We make a small shaded-pole motor whose stator is open on one side, so that its coil can be wound separately. The part wanted here closes that side and carries the flux through the coil. We need 20,000 a year, one per motor.

- The stator is a 38 mm stack of 0.5 mm sheets. Its opening is 32 mm high, between two legs 18.5 mm deep. The legs can be notched to suit this part.
- The part is centred 44 mm from the rotor's axis. It may be up to 21.5 mm wide there, which leaves room for the winding.
- It first goes endwise through the finished coil's bobbin, then enters the stator along the rotor's axis, coil and all. The bobbin's eye will be made to fit.
- The coil has 410 turns on 115 V, 50 or 60 Hz. Keep the peak flux density to 1.6 T.
- It must stay put without play and leave no air gap in the flux path. Epoxy is cast round it later.

The width follows from the flux at 50 Hz, the heavier case. The iron needs 115/(4.44 x 50 x 410 x 1.6) = 0.00079 m², or 790 mm². Coated 0.5 mm sheets fill about 97% of a 38 mm stack, which leaves 36.9 mm of iron, so the yoke needs a width of 21.4 mm. At 21 mm it would reach 1.63 T, 2% over the limit. So it is 21.5 mm wide, which gives 1.59 T and is the most that the winding leaves room for.

It is stamped from M400-50A electrical steel, 0.5 mm thick like the stator, and stacked to the same 38 mm. Thin sheets keep eddy currents down, and one tool cuts both ends in line.

The body is 32 mm high, so its shoulders meet both legs. A dovetail at each end, 5 mm high, widens from 7 to 10 mm and stops the yoke from leaving the stator sideways. It is narrower than the body, so it passes through the bobbin's eye.

The dovetails are 0.04 mm wider than their notches. Pressed in, their sloping flanks pull the shoulders against the legs, which closes the air gap and holds the yoke without screws.

CAD program (build123d, mm):

```python
"""Stator yoke. The origin is its centre, 44 mm from the rotor's axis; Z runs parallel to that axis."""

from build123d import *

STACK_L = 38
YOKE_W = 21.5
WINDOW_H = 32
DOVETAIL_NECK, DOVETAIL_W, DOVETAIL_H, YOKE_GRIP = 7, 10, 5, 0.04


def yoke_section(grip=0):
    neck, wide, end = (DOVETAIL_NECK + grip) / 2, (DOVETAIL_W + grip) / 2, WINDOW_H / 2
    with BuildSketch() as section:
        Rectangle(YOKE_W, WINDOW_H)
        with PolarLocations(0, 2):
            Polygon((-neck, end), (neck, end), (wide, end + DOVETAIL_H), (-wide, end + DOVETAIL_H), align=None)
    return section.sketch


with BuildPart() as yoke:
    extrude(yoke_section(YOKE_GRIP), amount=STACK_L / 2, both=True)

result = yoke.part
```
